This box protects the driver board of a soldering head from fumes and solder splashes, close behind the iron. Datum: centre of its base; X right, Y back, Z up.

- Board: 74 × 27 × 1.6 mm, corners rounded to 3 mm, centred at X −5, with M2.5 screws at ±33.5 and ±10 from its middle. Soldered leads stick out below; plugs and their leads need 20 mm above. It sheds about 1 W.
- Lid: 100 × 36 mm, at Z 29, a grommet at X 8 for the leads from the motor, valve and sensors, M2.5 screws at X ±46.5, Y ±7.
- Right end, X 50: a 12-pole plug with an M12 × 1 thread 9 mm long, at Z 17.
- Left end, X −50: a plate with a 5 mm lamp at Z 14, and M2.5 screws at Y 13, Z 5 and 24.
- Front, Y −18: a strap with M3 screws at X 23 and 33, Z 21, reaching 3 mm in.
- 40 a year.

Splashes and a board that sheds heat both favour metal, and 40 a year doesn't pay for a mould. So the box is milled from solid 6061, 100 × 36 × 29 mm, open at the top.

The walls differ by what they hold. The ends are 7 mm thick for the plug's thread and for the lid's and lamp plate's screws. The long sides are 3.5 mm, enough for the strap's M3 screws to grip for 3 mm without coming through.

The board rests on four corner pads, 3.5 mm above a 2.5 mm floor. The room between them clears the soldered leads, and the pads carry the board's heat into the box. The M2.5 holes go through pad and floor, so they get 6 mm of thread. Above the board 21 mm remain for plugs. To its right 11 mm stay free, where the plug's rear end comes through the wall.

The model, in build123d:

```python
"""Board box."""

from math import radians, tan
from build123d import *

METRIC = {2: (0.4, 2.4, 4.3), 2.5: (0.45, 2.9, 5), 3: (0.5, 3.4, 6), 4: (0.7, 4.5, 7.5), 5: (0.8, 5.5, 10), 6: (1, 6.6, 11), 8: (1.25, 9, 15)}
FINE = 1  # pitch of the M8 to M25 fine threads
STRAP_BOLTS = [(-5, 27), (5, 27)]
BOX_X = -28
BOX_L = 100
BOX_W = 36
BOX_H = 29
BOX_END = 7
BOX_WALL = 3.5
BOX_FLOOR = 2.5
BOX_BOSS = 3.5
BOARD_L = 74
BOARD_X = -5
BOARD_HOLES = [(x, y) for x in (-33.5, 33.5) for y in (-10, 10)]
LID_HOLES = [(x, y) for x in (-46.5, 46.5) for y in (-7, 7)]
LAMP_Z = 14
LAMP_BOLTS = [(13, 24), (13, 5)]
PLUG_Z = 17
BOX_BOLT_Z = 21
UP = (0, 0, 1)
LEFT = (-1, 0, 0)
RIGHT = (1, 0, 0)
FRONT = (0, -1, 0)
LOW = (Align.CENTER, Align.CENTER, Align.MIN)


def at(point, out, x=None):
    """A place whose Z looks along out."""
    return Location(Plane(origin=point, x_dir=x, z_dir=out))


def outline(points, plane=Plane.XY):
    return plane * Face(Wire.make_polygon([Vector(*p) for p in points]))


def bore(places, out, *steps, lead=0, point=False):
    """Stepped holes, each step a (diameter, depth) or, for a cone, (from diameter, to diameter, depth); lead: chamfer at the mouth; point: the last step ends in the drill's cone."""
    points, depth = [], 0
    for *d, end in steps:
        points += [(d[0] / 2, -depth), (d[-1] / 2, -end)]
        depth = end
    points = [p for p, q in zip(points, [None, *points]) if p != q]
    if lead:
        points[:1] = [(points[0][0] + lead, 0), (points[0][0], -lead)]
    floor = -depth - point * steps[-1][0] / 2 / tan(radians(70))
    cutter = Solid.revolve(outline([(0, 0), *points, (0, floor)], Plane.XZ), 360, Axis.Z)
    with Locations(*[at(p, out) for p in places]):
        add(cutter, mode=Mode.SUBTRACT)


def tap(places, out, size, depth, through=False, pitch=None):
    pitch = pitch or METRIC[size][0]
    bore(places, out, (size, depth), *[(size - pitch, depth + 2 * pitch)] * (not through), point=not through)


with BuildPart() as box:
    Box(BOX_L, BOX_W, BOX_H, align=LOW)
    with BuildSketch(Plane.XY.offset(BOX_FLOOR + BOX_BOSS)):
        RectangleRounded(BOX_L - 2 * BOX_END, BOX_W - 2 * BOX_WALL, 3.5)
    extrude(amount=BOX_H, mode=Mode.SUBTRACT)
    with BuildSketch(Plane.XY.offset(BOX_FLOOR)):  # room for the leads under the board
        with Locations((BOARD_X, 0)):
            RectangleRounded(BOARD_L - 13, BOX_W - 2 * BOX_WALL, 3.5)
            RectangleRounded(BOARD_L, 10, 3.5)
    extrude(amount=BOX_BOSS, mode=Mode.SUBTRACT)
    tap([(BOARD_X + x, y, BOX_FLOOR + BOX_BOSS) for x, y in BOARD_HOLES], UP, 2.5, BOX_FLOOR + BOX_BOSS, through=True)
    tap([(x, y, BOX_H) for x, y in LID_HOLES], UP, 2.5, 5.5)
    tap([(x - BOX_X, -BOX_W / 2, BOX_BOLT_Z) for x, _ in STRAP_BOLTS], FRONT, 3, BOX_WALL, through=True)
    tap([(BOX_L / 2, 0, PLUG_Z)], RIGHT, 12, BOX_END, through=True, pitch=FINE)
    bore([(-BOX_L / 2, 0, LAMP_Z)], LEFT, (6.5, BOX_END))
    tap([(-BOX_L / 2, y, z) for y, z in LAMP_BOLTS], LEFT, 2.5, 5.3)

result = box.part
```
